Two of these sit at the front corners of a robotic mower, and the dock's pins reach into them to charge it. We need 100,000 a year, and one design has to serve both corners.

Datum: the middle of the block's back; x sideways, y up, z forward. The bracket behind it leans, so z points 15° below level.
- Bracket screws, 3.5 mm thread-forming: (10, 14) and (28, 14) at the right corner, (−10, 14) and (−28, 14) at the left. They also pass a 2.5 mm back plate, which must lie flush. The plate's own two screws use the other pair of places.
- Contact plate, 72 × 20 × 0.8 mm: fitted from behind, front face at z = 19, two 2.9 mm screws at x = ±30.
- Dock pin: 6 mm across, moving level, its axis crossing the z axis at z = 23 when centred, within ±18 mm sideways and ±2 mm in height.

A guard stands 43 mm to one side. Rain, hose and sun.

One moulding fits both corners if it is symmetrical about its upright middle plane, so I give it all four screw bosses, at x = ±10 and ±28. Each corner uses two for the bracket and two for the back plate. ASA takes the sun without paint.

The block is a cup of 82 × 62 mm, 27 mm deep, with 2.5 mm walls and a front that slopes in at its edges. The bosses stop 2.5 mm short of the back, and two ribs at the bottom stop there too, so the plate rests flush.

The slot is 46 × 14 mm. A pin 18 mm off centre reaches 21 mm, inside the 23. In height it needs 3 + 2 mm, and the 15° lean adds about 1.3 over the slot's depth: 6.3 of the 7 mm. A collar 2 mm thick leads from the front to the contact at z = 19, so the plate lies 8 mm back, out of reach of a flat hand. Because of the lean, water runs out of the slot. But the cup leans too: without a drain, what gets past the unsealed plates would stand up to 4.5 mm deep at the bottom of the front. The two ribs also part the bottom into three, and a hole in the middle alone would leave up to 2.8 mm standing outside each rib. So three 4 mm holes go through the front, along z, at (0, −26) and (±26, −26). Their lower edges lie within 0.1 mm of the cup's lowest line.

CAD program (CadQuery, mm):

```python
"""Charge block. Own frame: z points forward from its back."""

import math
import cadquery as cq


def lean(height, draft):
    return abs(height) * math.tan(math.radians(draft))


THIN = 2.5
DRAFT, RIB_DRAFT = 1, 0.6
MID, SMALL = 3.5, 2.9
BOSS = {MID: 7, SMALL: 6}
PILOT = {MID: 2.8, SMALL: 2.3}
BLOCK_W = 82
BLOCK_H = 62
BLOCK_DEPTH = 27
BLOCK_SCREWS = [(10, 14), (28, 14)]
BLOCK_RESTS = (-20, 20)
CONTACT_PITCH = 60


def outline(w, h, r, inset=0, z=0):
    """The rounded rectangle w by h at height z, moved inward by inset."""
    x, y, r = w / 2 - inset, h / 2 - inset, r - inset
    k = r * (1 - math.sqrt(0.5))
    return (
        cq.Workplane("XY", origin=(0, 0, z))
        .moveTo(r - x, -y)
        .lineTo(x - r, -y)
        .threePointArc((x - k, k - y), (x, r - y))
        .lineTo(x, y - r)
        .threePointArc((x - k, y - k), (x - r, y))
        .lineTo(r - x, y)
        .threePointArc((k - x, y - k), (-x, y - r))
        .lineTo(-x, r - y)
        .threePointArc((k - x, k - y), (r - x, -y))
        .close()
        .val()
    )


def taper(w, h, r, z0, z1, draft=DRAFT):
    """A block with that outline at z0, which narrows toward z1 by its draft."""
    sections = [outline(w, h, r, 0, z0), outline(w, h, r, lean(z1 - z0, draft), z1)]
    return cq.Workplane(obj=cq.Solid.makeLoft(sections, True))


def cone(points, d, z0, z1, draft=RIB_DRAFT):
    """Round, d across at z0 and narrowing toward z1."""
    height = z1 - z0
    solid = cq.Solid.makeCone(d / 2, d / 2 - height * math.tan(math.radians(draft)), height)
    return (
        cq.Workplane("XY", origin=(0, 0, z0))
        .pushPoints(points)
        .eachpoint(lambda loc: solid.moved(loc), True, True)
    )


def boss(points, d, tip, root):
    return cone(points, d, tip, root, -RIB_DRAFT)


def rib(x, y, length, tip, root, t=1.8):
    """A straight rib along y, t thick at its tip."""
    grow = 2 * lean(root - tip, RIB_DRAFT)
    return (
        cq.Workplane("XY", origin=(x, y, tip))
        .rect(t, length)
        .workplane(offset=root - tip)
        .rect(t + grow, length + grow)
        .loft(ruled=True)
    )


def pilot(points, d, mouth, end):
    """The cored hole for a thread-forming screw of that diameter."""
    return cone(points, PILOT[d] + 0.1, mouth, end, 0.55)


def body(t):
    face = (BLOCK_W, BLOCK_H, 11)
    sections = [
        outline(*face, t, 0),
        outline(*face, t + 0.4, BLOCK_DEPTH - 7 - 0.4 * t),
        outline(*face, 0.6 * t + 6, BLOCK_DEPTH - t),
    ]
    return cq.Workplane(obj=cq.Solid.makeLoft(sections, True))


BLOCK_BOSSES = [(side * u, v) for u, v in BLOCK_SCREWS for side in (1, -1)]
seat, contacts = BLOCK_DEPTH - 4, [(-CONTACT_PITCH / 2, 0), (CONTACT_PITCH / 2, 0)]

block = body(0).cut(body(THIN))

# Bosses and rests of the lid
posts = boss(BLOCK_BOSSES, BOSS[MID], THIN, BLOCK_DEPTH)
for u in BLOCK_RESTS:
    posts = posts.union(rib(u, 4 - BLOCK_H / 2, 6, THIN, BLOCK_DEPTH, 1.4))
block = (
    block.union(posts.intersect(body(1)))
    .union(boss(contacts, BOSS[SMALL], seat - 4, BLOCK_DEPTH - 1))
    .union(taper(50, 18, 8, BLOCK_DEPTH - 1, seat - 4))
    .cut(pilot(BLOCK_BOSSES, MID, THIN, BLOCK_DEPTH - 3))
    .cut(pilot(contacts, SMALL, seat - 5, BLOCK_DEPTH - 1.5))
    .cut(taper(46, 14, 6.5, BLOCK_DEPTH, seat - 5))
)

# Drains at the bottom of the leaning front, one for each part that the rests leave
drains = [(u, 5 - BLOCK_H / 2) for u in (-26, 0, 26)]
block = block.cut(cone(drains, 4, BLOCK_DEPTH - 9, BLOCK_DEPTH + 1))

result = block
```
